This cutter makes a 6.35 mm wide groove, up to 16 mm deep, in a hand-pushed plane, against a cutting force of 150 N. It lies bevel down on a 50° bed in a mortise 16.4 mm wide, with a wedge on its upper face at 49°; the body's top crosses it 130 mm up from the edge, and it may stand 100 mm further out. Over the lowest 54 mm a steel runner supports it on a central ridge with 45° flanks and a 0.8 mm land, standing 0.9 mm above the bed's plane; owners sharpen it for years and reset it with light taps, and 40 are made annually.

O1 tool steel, oil-hardened to 60 HRC, holds an edge and can be sharpened on ordinary stones. Only the blade, the lowest 65 mm, is hardened; the top and its lug stay soft, as steel this hard can throw chips when struck. The iron is 214 mm long. The 1° between bed and wedge becomes its taper, from 6 mm at the edge to 2.3 mm at the top, so the cut pulls it tighter.

The bevel is ground at 28° to the back. That leaves a 27° edge and 22° of clearance over the wood.

The blade is 65 mm long, and its sides are relieved by 5°, so only the edge's corners touch the groove. A 90° V-groove in the back sits on the runner's ridge and centres the blade. It is 90 mm long, so about 35 mm can be ground away before its end meets the runner.

The shank is 15.9 mm wide. At the top a rounded lug stands out 4 mm for tapping the iron back.

CAD program (OpenSCAD, mm):

```openscad
// Iron.

$fn = 96;

IRON_TAPER = 1;
IRON_L = 214;
IRON_T = 6;
IRON_W = 15.9;
BLADE_W = 6.35;
BLADE_L = 65;
FLARE_R = 8;
BEVEL = 28;
SIDE_RELIEF = 5;  // the blade narrows toward its back, and only the corners of its edge touch the groove
// groove that rides on the runner's ridge
VEE_L = 90;
VEE_DEPTH = 1.3;
VEE_R = 0.5;
eps = 0.01;

IRON_PLAN = [[0, IRON_W / 2], [0, -IRON_W / 2], [IRON_L, -IRON_W / 2], [IRON_L, 12], [IRON_L - 11, 12], [IRON_L - 14, IRON_W / 2]];
IRON_FLANK = [[-eps, 0], [BLADE_L, 0], [BLADE_L + IRON_W, IRON_W / 2], [-eps, IRON_W / 2]];  // cut away beside the blade

// arc of radius r that rounds the corner p between its neighbours a and b
function corner_arc(a, p, b, r) =
    let (
        u = (a - p) / norm(a - p),
        v = (b - p) / norm(b - p),
        half = acos(u * v) / 2,
        c = p + (u + v) / norm(u + v) * r / sin(half),
        start = p + u * r / tan(half) - c,
        from = atan2(start[1], start[0]),
        sweep = (cross(u, v) < 0 ? 1 : -1) * (180 - 2 * half),
        steps = ceil($fn * abs(sweep) / 360)
    )
    [for (i = [0 : steps]) c + r * [cos(from + sweep * i / steps), sin(from + sweep * i / steps)]];

// outline with one radius per corner, 0 for a sharp one
function rounded(points, radii) =
    let (n = len(points))
    [for (i = [0 : n - 1])
        each radii[i] == 0
            ? [points[i]]
            : corner_arc(points[(i + n - 1) % n], points[i], points[(i + 1) % n], radii[i])];

module iron() {
    linear_extrude(IRON_T)
        polygon(rounded(IRON_PLAN, [0, 0, 11, 8, 4, 4]));
}

// relieved flanks of the blade
module flank() {
    translate([0, BLADE_W / 2, IRON_T])
        rotate([-SIDE_RELIEF, 0, 0])
            linear_extrude(4 * IRON_T, center = true)
                polygon(rounded(IRON_FLANK, [0, FLARE_R, 0, 0]));
}

// bevel and taper
module side() {
    rotate([90, 0, 0])
        linear_extrude(2 * IRON_W, center = true)
            polygon([[0, IRON_T], [IRON_T / tan(BEVEL), 0], [IRON_L, 0], [IRON_L, IRON_T - IRON_L * tan(IRON_TAPER)]]);
}

// V-groove with a round end
vee_x = VEE_R * sqrt(0.5);  // where the flanks of the groove meet its rounded root
vee_z = VEE_DEPTH - vee_x;

module groove() {
    hull()
        for (x = [0, VEE_L])
            translate([x, 0, 0]) {
                translate([0, 0, -eps])
                    cylinder(h = vee_z + eps, r1 = VEE_DEPTH + eps, r2 = vee_x);
                translate([0, 0, vee_z - vee_x])
                    sphere(VEE_R);
            }
}

difference() {
    intersection() {
        iron();
        side();
    }
    flank();
    mirror([0, 1, 0]) flank();
    groove();
}
```
